At the tail of a six-rotor spraying drone, this piece ties three arm sockets, two body beams and a cross beam together. Measure from the centre line, and forward from the cross beam's axis. The tail arm's socket lies below, centred at (0, 0); the side sockets stand on top at (±174, 28), swept 8° aft. Each has M5 screws 42 × 57 mm apart and two 4 mm locating pins. The beams end below, with M5 bolts at (±167, 97 and 143); the cross beam's M5 bolts are at x ±50 and ±122. A battery socket sits at (0, 77), with a 60 × 14 mm tail passing down and M4 screws at x ±41. Hoses come up at (±72, 59) and leads at (±90, 40). The piece drops into the moulded rear frame, which is up to 417 mm wide and 182 mm long inside, and steps back 58 mm at the front round a battery bay 248 mm wide. Each side arm brings 195 N m to its socket and pulls across the piece with 3.3 kN; a strap on top of the side sockets and the cross beam takes the matching push. Wet chemicals reach it; 2,000 a year.

Everything that this piece joins lies flat against it, above or below, so it can be a plain sheet: 6061-T6, 4.76 mm thick, laser-cut and anodised. The side sockets have no other floor under them, which is why I don't go thinner.

Two 62 mm square windows, with 14 mm corner radii, let hoses and leads rise on each side. They set the weakest section against the sideways pull. About 60 mm of sheet remains beside each window, and 3.3 kN over 60 × 4.76 mm is 12 MPa.

A 63 × 17 mm slot clears the battery socket's tail by 1.5 mm all round. Screw holes are 5.5 mm, loose enough for twenty M5 screws and bolts to go in together. They can't locate the sockets, so the six pin holes do. Those are drilled to 4 mm in a jig after the laser.

The part in CadQuery (millimetres):

```python
"""Rear deck. The cross beam's axis lies at y = 405, and forward is -y; z = 0 is the sheet's underside."""

import math
import cadquery as cq

DRAFT = 1  # degrees, on mouldings
CLEAR = {3: 3.4, 4: 4.5, 5: 5.5}  # clearance holes
FLOOR_Z = 403
FRAME_WALL = 3.5
BEAM_H = 57.15
CROSS_BEAM_Y = 405
CROSS_BOLT_X = (-122, -50, 50, 122)
BEAM_BOLT_X, BEAM_BOLT_Y = 167, (-245, -200, 262, 308)
DECK_Z = FLOOR_Z + BEAM_H
REAR_DECK_T = 4.76
REAR_DECK_TOP = DECK_Z + REAR_DECK_T
REAR_Y, BAY_Y, HORN_Y, HORN_X = 438, 306, 248, 120
HIGH_ARM_Z = REAR_DECK_TOP + BEAM_H / 2  # the rear arms fold across the front ones
REAR_PIVOT = (248, 387)
REAR_SWEEP = 8
SIDE_NECK = 42
TAIL_L = 33
TAIL_RIBS = (-21, 21)
TAIL_SCREWS = [(x, y) for x in TAIL_RIBS for y in (-28.5, 28.5)]
TAIL_PINS, TAIL_PIN = [(x, math.copysign(18, x)) for x in TAIL_RIBS], (4, 16)  # two spring pins in each face locate a socket and take the shear; diameter and length
DOCK_Y = 328
DOCK = (96, 30, 24)
DOCK_TAIL = (60, 14, 35)


def tan(degrees):
    return math.tan(math.radians(degrees))


def spot(place, x=0, y=0):
    """A point of a place's own coordinates."""
    return (place * cq.Location((x, y, 0))).toTuple()[0][:2]


def both_sides(half):
    """The whole outline from its right half, which runs from front to back."""
    return half + [(-x, y) for x, y in reversed(half)]


def inset(points, by):
    """An anticlockwise outline with its sides moved inward."""
    sides = []
    for (x0, y0), (x1, y1) in zip(points, points[1:] + points[:1]):
        length = math.hypot(x1 - x0, y1 - y0)
        a, b = (y0 - y1) / length, (x1 - x0) / length
        sides.append((a, b, a * x0 + b * y0 + by))
    return [((c * e - f * b) / (a * e - d * b), (a * f - d * c) / (a * e - d * b)) for (a, b, c), (d, e, f) in zip(sides[-1:] + sides[:-1], sides)]


def tail_place(pivot, sweep):
    """The middle of a side socket's tail, with x along the arm."""
    return cq.Location((*pivot, 0), (0, 0, 1), sweep) * cq.Location((-SIDE_NECK - TAIL_L, 0, 0))


TAILS = {
    "rear right": tail_place(REAR_PIVOT, REAR_SWEEP),
    "rear left": tail_place((-REAR_PIVOT[0], REAR_PIVOT[1]), 180 - REAR_SWEEP),
    "tail": cq.Location((0, REAR_Y - TAIL_L, 0), (0, 0, 1), 90),
}
REAR_SIDE_ARMS = ("rear right", "rear left")


def tail_screws(arms):
    return [spot(TAILS[arm], x, y) for arm in arms for x, y in TAIL_SCREWS]


def tail_pins(arms, up=1):
    return [spot(TAILS[arm], x, y * up) for arm in arms for x, y in TAIL_PINS]


def beam_bolts(rows):
    return [(side * BEAM_BOLT_X, y) for side in (1, -1) for y in rows]


def facet(arm, along):
    """A point of the frame's wall that stands square to a side arm."""
    return spot(TAILS[arm], TAIL_L, along)


REAR_PLAN = both_sides([(HORN_X, BAY_Y), (HORN_X, HORN_Y), (205, HORN_Y), facet("rear right", -46), facet("rear right", 44), (186, REAR_Y)])


def rear_plan(z, by=0):
    """The rear frame's outline at height z, from the deck up."""
    return inset(REAR_PLAN, by - (z - HIGH_ARM_Z) * tan(DRAFT))


CROSS_BOLTS = [(x, CROSS_BEAM_Y) for x in CROSS_BOLT_X]
REAR_DECK_PINS = tail_pins(["tail"]) + tail_pins(REAR_SIDE_ARMS, -1)
DOCK_HOLES = [(side * (DOCK[0] / 2 - 7), DOCK_Y) for side in (1, -1)]


def window(places, w, h, r):
    """Cutters for windows with rounded corners."""
    return cq.Workplane("XY").pushPoints(places).rect(w, h).extrude(REAR_DECK_T).edges("|Z").fillet(r)


blank = (
    cq.Workplane("XY")
    .polyline(rear_plan(DECK_Z, FRAME_WALL + 0.7))
    .close()
    .extrude(REAR_DECK_T)
    .edges("|Z")
    .fillet(8)
    .cut(window([(90, 355), (-90, 355)], 62, 62, 14))
    .cut(window([(0, DOCK_Y)], DOCK_TAIL[0] + 3, DOCK_TAIL[1] + 3, 5))
)

result = (
    blank.faces(">Z")
    .workplane(origin=(0, 0, 0))
    .pushPoints(tail_screws(["tail", *REAR_SIDE_ARMS]) + beam_bolts(BEAM_BOLT_Y[2:]) + CROSS_BOLTS)
    .hole(CLEAR[5])
    .pushPoints(DOCK_HOLES)
    .hole(4.8)
    .pushPoints(REAR_DECK_PINS)
    .hole(TAIL_PIN[0])
)
```
